A small indoor drone holds its height by air pressure. Propeller wash and light from a clear window above would disturb the sensor, so its port needs a shield that still lets slow pressure changes through.

Requirements, from the sensor's centre on the board's top face:
- Sensor: 2.5 mm in x, 2 mm in y, 0.95 mm high, with its port on top.
- The board is flat around it and may be used for attachment; nothing may block the port.
- An antenna wire passes 2.4 mm away on the +x side, 4.1 mm above the board.
- The cover's underside is 6.7 mm above the board over the sensor's centre, and falls to about 4.8 mm at 2.5 mm toward -x.
- No load beyond its own weight, but it must stay put in crashes and vibration.
- Dry indoor use.
- Quantity: 200,000 a year.

Open-cell foam passes slow pressure changes and damps gusts, and it shades the port. A closed cap would need a vent, which lets the wash back in.

The pad is a plain 5 x 6 mm block with 1.8 mm corner radii, cut from 3.5 mm strip on a steel-rule die. At this volume that needs no mould, and every pad comes out in one stroke.

It overlaps the sensor by 1.25 mm at each side and 2 mm at each end. The ends take a dot of glue each, well away from the port. Even if the foam rides up by the sensor's full 0.95 mm, its top is at 4.45 mm there, still below the cover. Beside the sensor it stays at 3.5 mm, under the wire.

The part in build123d (millimetres):

```python
"""Barometer foam."""

from build123d import *

FOAM_W, FOAM_L, FOAM_T, FOAM_R = 5, 6, 3.5, 1.8  # open-cell; it is squeezed a good quarter over the barometer

with BuildPart() as foam:
    with BuildSketch():
        RectangleRounded(FOAM_W, FOAM_L, FOAM_R)
    extrude(amount=FOAM_T)

result = foam.part
```
